- The left hand of a toy robot: a gripping claw with a thumb and four fingers to look at, none of which moves.
- The child turns it about the forearm's axis by its fingers. It must turn all round, stay put, and never pull out.
- Datum: the wrist's end face on that axis; up the arm is positive.
- The wrist's wall is 1.6 mm thick, with a 16.2 mm hole split into two shells that close round the hand.
- An O-ring 16 × 2 mm lies inside that wall and must be squeezed to 1.5 mm. It brakes with an estimated 0.05 to 0.08 N·m.
- Free room inside the wrist: about 23 mm across and 10 mm deep, from its end face.
- It lifts nothing. Falls and knocks are common.
- Tooling: two side slides at most.
- Yearly need: 100,000.

A child will pull on the fingers, so I make the hand one solid-looking piece of ABS with nothing to break off at a joint.

The wrist end is a hollow journal of 16 mm with a flange of 20.6 × 2 mm. The flange starts 3.1 mm inside the wrist's face, which leaves the ring its 1.5 mm, and the closed shells trap it. The ring pushes the flange up the arm until the hand rests on the wrist. If the palm rested there, from 0.15 mm clear of the face, the ring would be left 1.65 mm, which is 0.15 mm too much. A palm that starts at the face would not cure this all round: palm and wrist both lean 1° away from their partings for draft, so a quarter turn would let the hand in by 8.1 × tan 1° = 0.14 mm. So a round collar of 17.4 mm starts at the face itself, and the ring keeps its 1.5 mm however the hand is turned. The collar rubs there and adds to the brake; the palm stays 0.15 mm clear.

The four fingers are one curled bar, about 17 mm wide. Grooves 1 mm wide on its outer side part them for the eye, and the outer two are thinner and 1.2 mm shorter. This is stronger than four separate fingers.

Palm and thumb would sink if solid. Pockets from the rear hollow them, up to 1.6 mm under the palm's main face. One slide cores the journal and a second draws the grooves, which uses up the two allowed.

The model, in CadQuery:

```python
"""Claw. Palm, thumb and four fingers, cored from behind; Y = 0 is the wrist."""

import math
import cadquery as cq


def tan(degrees):
    return math.tan(math.radians(degrees))


WALL = 1.6
LEAD = 0.3  # chamfer on the flange's rim
JOURNAL_D = 16
COLLAR_D = 17.4  # rests on the wrist's face, and so sets the ring's gap
FLANGE_D = 20.6
FLANGE_T = 2
RING_GAP = 1.5
FLANGE_Z = -WALL - RING_GAP
CLAW_HALF, FINGER_W = 8.8, 4.4
PALM = ((-11, 0), (-11, -3), (-4.4, -5.2), (4, -13.5), (9.5, -12.5), (12, -7.5, 3), (10.7, 0))
FINGER = ((8.6, -9.5), (7.4, -17), (0.5, -21), (-5, -22.8))
THUMB = ((-4.5, -0.5), (-11.5, -0.5), (-15.6, -5.5, 2), (-16.2, -12, 2), (-13.5, -18, 1), (-8.3, -15.8, 1), (-9.2, -9.8), (-5.5, -5.5))
THUMB_TIP = ((-9.6, -10.4, 1), (-14, -10.4, 1), (-15.2, -12.6, 1), (-13.2, -17.2, 1), (-9, -15.4, 1))
HAND_PLATES = (((1.6, -0.5), (10.2, -0.5), (11.3, -7.3), (6.2, -8)), ((-3.8, -0.5), (0.9, -0.5), (5.3, -8.1), (3.9, -12.9), (-3.8, -5.4)))
HAND_POCKETS = (((-3.4, -2, 0.6), (4.4, -11.3, 0.6), (8.8, -10.6, 0.6), (9.8, -7, 1), (9, -2, 0.6)),
                ((-7.8, -2.6, 0.6), (-11, -2.6, 0.6), (-13.9, -6.3, 1), (-14.4, -11.8, 1), (-12.6, -15.6, 0.5), (-10.2, -14.6, 0.5),
                 (-10.9, -9.3, 1)))


def segments(points, z, inset=0.0):
    """Start, middle, end and centre (None for a line) of each line and arc at height z, moved inward by the inset,
    through corners (X, Y), or (X, Y, radius) where they are rounded."""
    area = sum(a[0] * b[1] - a[1] * b[0] for a, b in zip(points, (*points[1:], points[0])))
    corners = [(cq.Vector(p[0], p[1], z), p[2] if len(p) > 2 else 0) for p in (points if area > 0 else points[::-1])]
    arcs, out = [], []
    for (a, _), (b, r), (c, _) in zip(corners[-1:] + corners, corners, corners[1:] + corners[:1]):
        u, v = (a - b).normalized(), (c - b).normalized()
        half = math.acos(max(u.dot(v), -1)) / 2
        way = (u + v).normalized()
        side = 1 if v.cross(u).z > 0 else -1  # -1 at a hollow corner
        b = b + way * (side * inset / math.sin(half))
        r = r - side * inset if r else 0
        arcs.append((b + u * (r / math.tan(half)), b + way * (r / math.sin(half) - r), b + v * (r / math.tan(half)),
                     b + way * (r / math.sin(half))))
    for arc, onward in zip(arcs, arcs[1:] + arcs[:1]):
        out += [arc, (arc[2], (arc[2] + onward[0]) * 0.5, onward[0], None)]
    return [s for s in out if (s[0] - s[2]).Length > 1e-6]


def outline(parts):
    """A flat face within such lines and arcs."""
    edges = [cq.Edge.makeLine(a, c) if o is None else cq.Edge.makeThreePointArc(a, b, c) for a, b, c, o in parts]
    return cq.Face.makeFromWires(cq.Wire.assembleEdges(edges))


def wall(low, high):
    """The flat or conical face between a line or arc and the one above it."""
    a, _, c, o = low
    d, _, f, _ = high
    if o is None:
        return cq.Face.makeFromWires(cq.Wire.makePolygon([a, c, f, d], close=True))
    start, end = a - o, c - o
    turn = math.degrees(start.getAngle(end))
    if start.cross(end).z < 0:
        start = end
    up = cq.Vector(0, 0, 1)
    cone = cq.Solid.makeCone((a - o).Length, (d - high[3]).Length, d.z - a.z, o, up, turn)
    cone = cone.rotate(o, o + up, math.degrees(math.atan2(start.y, start.x)))
    return next(face for face in cone.Faces() if face.geomType() == "CONE")


def prism(points, z0, z1, draft=1.0):
    """An outline at z0, extruded to z1; it narrows on the way, or widens if the draft is negative."""
    foot, head = segments(points, z0), segments(points, z1, abs(z1 - z0) * tan(draft))
    low, high = (foot, head) if z1 > z0 else (head, foot)
    walls = [wall(a, b) for a, b in zip(low, high)]
    return cq.Solid.makeSolid(cq.Shell.makeShell([outline(low), outline(high), *walls]))


def post(at, d, z0, z1, draft):
    """A round of diameter d at z0 that widens by its draft toward z1."""
    high = abs(z1 - z0)
    return cq.Solid.makeCone(d / 2, d / 2 + high * tan(draft), high, cq.Vector(*at, z0), cq.Vector(0, 0, math.copysign(1, z1 - z0)))


def turned(profile):
    """Corners (radius, height) revolved about the wrist's axis, with height toward -Y."""
    return cq.Workplane("XY").polyline([(r, -h) for r, h in profile]).close().revolve(360, (0, 0, 0), (0, 1, 0))


def journal(outer):
    """Profile of a hollow journal with its flange, joined to what lies outside the wall."""
    r, f, bore = JOURNAL_D / 2, FLANGE_D / 2, JOURNAL_D / 2 - WALL
    foot = FLANGE_Z - FLANGE_T
    return ((bore, foot - 0.1), (f - LEAD, foot), (f, foot + LEAD), (f, FLANGE_Z - 0.05), (r, FLANGE_Z + 0.05), *outer)


def finger_side(out):
    """Corners along one side of a finger."""
    ways = [cq.Vector(a[1] - b[1], b[0] - a[0]).normalized() for a, b in zip(FINGER, FINGER[1:])]
    return [(cq.Vector(*p) + (u + v) * (out / (1 + u.dot(v)))).toTuple()[:2] for p, u, v in zip(FINGER, [ways[0], *ways], [*ways, ways[-1]])]


top = -0.15
palm, thumb = ([(x, y + top, *r) for x, y, *r in points] for points in (PALM, THUMB))

claw = turned(journal(((JOURNAL_D / 2, 1), (0, 1), (0, 0.1), (JOURNAL_D / 2 - WALL - 0.1, 0.1))))
claw = claw.union(turned(((7, -0.02), (COLLAR_D / 2, 0.01), (COLLAR_D / 2, 0.8), (7, 0.8))))  # collar, with draft
for s in (1, -1):
    claw = claw.union(prism(palm, 0, s * CLAW_HALF, 1))
for s in (1, -1):
    for k, (thick, shorter) in enumerate(((2.2, 0), (1.85, 1.2))):
        outer, inner = finger_side(thick), finger_side(-thick)
        tip = [(cq.Vector(*b) + (cq.Vector(*a) - cq.Vector(*b)).normalized() * (shorter - 1.5)).toTuple()[:2]
               for a, b in (outer[-2:], inner[-2:])]
        claw = claw.union(prism([outer[0], (*outer[1], 3), (*outer[2], 3), (*tip[0], 1.2), (*tip[1], 1.2), inner[2], inner[1], inner[0]], 0,
                                s * FINGER_W * (k + 1) - s * 0.2 * k, 1))
    for at, d, rise in zip(FINGER, (6.8, 3.9, 3.3), (0.8, 0.3, 0.2)):  # knuckles
        claw = claw.union(post(at, d, 0, s * (CLAW_HALF + rise), -1))
claw = claw.union(prism(thumb, 0, CLAW_HALF + 1, 1)).union(prism(thumb, 0, -1, 1))
claw = claw.union(prism(THUMB_TIP, CLAW_HALF, CLAW_HALF + 1.7, 10))
for plate in HAND_PLATES:
    claw = claw.union(prism(plate, CLAW_HALF - 1, CLAW_HALF + 0.45, 3))
for pocket in HAND_POCKETS:
    claw = claw.cut(prism(pocket, CLAW_HALF - WALL, -CLAW_HALF - 2, -1))
groove = cq.Workplane("XY").polyline([*finger_side(1.3)[1:], *finger_side(4)[:0:-1]]).close().extrude(0.5, both=True)
for k in (-1, 0, 1):  # grooves part the fingers
    claw = claw.cut(groove.translate((0, 0, k * FINGER_W)))

result = claw
```
